We need the top bearer of a small vertical slide. It holds the ball screw's bearings and the motor that drives the screw by a belt running above.

Datum: the middle of the upright plate that it bolts against, at the bearer's underside. The screw is at x −21, 33 mm ahead of the plate, in two 22 mm bearings, each 7 wide, clamped from above by a cap with M3 screws on a 30 mm circle. The motor's axis is at x 35, also 33 ahead, and needs −0.5 to +1.5 mm of belt adjustment. The motor hangs below: 40 mm square, 30 mm pilot, M4 on a 46 mm circle, shaft 25 mm long. Its pulley needs 15 mm of shaft above the bearer.

A 10 mm rubber buffer strikes the underside at x 3, 15 ahead. A fork sensor, 13 mm wide, stands at x −48 and screws to a face 38 ahead. The screw pushes with about 1,000 N at its peak. A hood leaves 115 mm of width and 57 of depth. 120 a year.

Two needs pull against each other. The bearings want a thick plate, and the motor's shaft wants a thin one. So the block, 114.4 × 55 × 20 mm, is cut away from below to 7 mm over the motor. That leaves 18 mm of shaft above; at full thickness only 5 would show.

The bearing seat is 13.6 mm deep for a 14 mm pair. The rings stand 0.4 proud, so the cap always clamps them and never the block. Four slots and a 32.5 mm pilot bore let the motor slide 2 mm.

At 1,000 N, 33 mm from the plate, two M4 screws at mid-height take about 1.65 kN each. Two dowel holes carry the shear and bring the screw back to its place.

A corner notch 20.7 × 17 mm holds the sensor. The recess starts at x 14, so the buffer meets full thickness. With bores, slots and cross-holes on several faces, the part is milled from 6061, then anodised.

The part in CadQuery (millimetres):

```python
"""Z bridge. Carries the screw's bearings and, in a recess, the motor, which slides to tension the belt."""

import math
import cadquery as cq

PITCH = {3: 0.5, 4: 0.7, 5: 0.8, 6: 1, 12: 1.75, 16: 2}
CLEAR = {3: 3.4, 4: 4.5, 5: 5.5, 6: 6.6, 12: 13.5}
LEAD_IN = 0.5
NIP = 0.4  # the bearing cap bears on the outer rings, even the narrowest of ISO 492, and stays clear of the block; its M3 screws take 0.4 N m
DOWEL_L = 12
DOWEL_SLIP = 4.02
RIGHT = (1, 0, 0)
FRONT = (0, -1, 0)
BACK = (0, 1, 0)
UP = (0, 0, 1)
Z_MOTOR = {"side": 40, "pilot": 30, "pcd": 46}
B708 = (8, 22, 7)
SENSOR_HOLES = [(-3.5, 8), (3.5, 8)]
HEAD_W = 114.4
Z_AXIS = (-21, -33)
Z_MOTOR_X = 35
BRIDGE_T = 20
BRIDGE_D = 55
MOTOR_SEAT = 7
BRIDGE_SCREWS, BRIDGE_DOWELS, BELT_TAKE_UP = (-50, 5), (-41, -4), (-0.5, 1.5)
Z_SENSOR_AT = (-48, -38, 3)
Z_NOTCH_X = -36.5
Z_CAP_PCD = 30


def ring(pcd, angles=(45, 135, 225, 315), at=(0, 0)):
    return [(at[0] + pcd / 2 * math.cos(math.radians(a)), at[1] + pcd / 2 * math.sin(math.radians(a))) for a in angles]


def on(body, plane):
    """The body, with a plane to work on."""
    return body.copyWorkplane(cq.Workplane(plane))


def tapped(body, m, places, depth):
    """Blind threads, with the tap drill four pitches deeper."""
    body = body.pushPoints(places).hole(m, depth)
    return body.pushPoints(places).hole(m - PITCH[m], depth + 4 * PITCH[m])


def lead_in(body, at):
    """The lead-in of a bored seat, whose rim is centred on a point."""
    return body.edges(cq.selectors.NearestToPointSelector(at)).chamfer(LEAD_IN)


TOP = cq.Plane(origin=(0, 0, BRIDGE_T), xDir=RIGHT, normal=UP)
REAR = cq.Plane(origin=(0, 0, BRIDGE_T / 2), xDir=RIGHT, normal=BACK)
Z_SENSOR = cq.Plane(origin=Z_SENSOR_AT, xDir=RIGHT, normal=FRONT)  # in a notch of the bridge

motor, slide = (Z_MOTOR_X + sum(BELT_TAKE_UP) / 2, Z_AXIS[1]), BELT_TAKE_UP[1] - BELT_TAKE_UP[0]
recess_x, recess_z = Z_MOTOR_X - Z_MOTOR["side"] / 2 - 1, BRIDGE_T - MOTOR_SEAT

bridge = (
    cq.Workplane("XZ")
    .polyline([
        (-HEAD_W / 2, 0),
        (recess_x, 0),
        (recess_x, recess_z),
        (HEAD_W / 2, recess_z),
        (HEAD_W / 2, BRIDGE_T),
        (-HEAD_W / 2, BRIDGE_T),
    ])
    .close()
    .extrude(BRIDGE_D)
)

bridge = (
    on(bridge, TOP)
    .pushPoints([(-HEAD_W / 2, -BRIDGE_D)])
    .rect(HEAD_W + 2 * Z_NOTCH_X, 2 * (BRIDGE_D + Z_SENSOR_AT[1]))
    .cutBlind(-BRIDGE_T)
    .edges(cq.selectors.NearestToPointSelector((Z_NOTCH_X, Z_SENSOR_AT[1], BRIDGE_T / 2)))
    .fillet(5)
)

bridge = on(bridge, TOP).pushPoints([Z_AXIS]).cboreHole(18, B708[1], 2 * B708[2] - NIP)
bridge = lead_in(bridge, (*Z_AXIS, BRIDGE_T))
bridge = on(bridge, TOP).pushPoints([motor]).hole(Z_MOTOR["pilot"] + slide + 0.5)
bridge = lead_in(bridge, (*motor, recess_z))

bridge = (
    on(bridge, TOP)
    .pushPoints(ring(Z_MOTOR["pcd"], at=motor))
    .slot2D(slide + CLEAR[4], CLEAR[4])
    .cutBlind(-MOTOR_SEAT)
)

bridge = tapped(on(bridge, TOP), 3, ring(Z_CAP_PCD, at=Z_AXIS), 6)
bridge = tapped(on(bridge, REAR), 4, [(x, 0) for x in BRIDGE_SCREWS], 10.5)
# The pin bottoms in its press hole, and has room in the other.
bridge = on(bridge, REAR).pushPoints([(x, 0) for x in BRIDGE_DOWELS]).hole(DOWEL_SLIP, DOWEL_L / 2 + 1)
bridge = tapped(on(bridge, Z_SENSOR), 3, SENSOR_HOLES, 7)

result = bridge
```
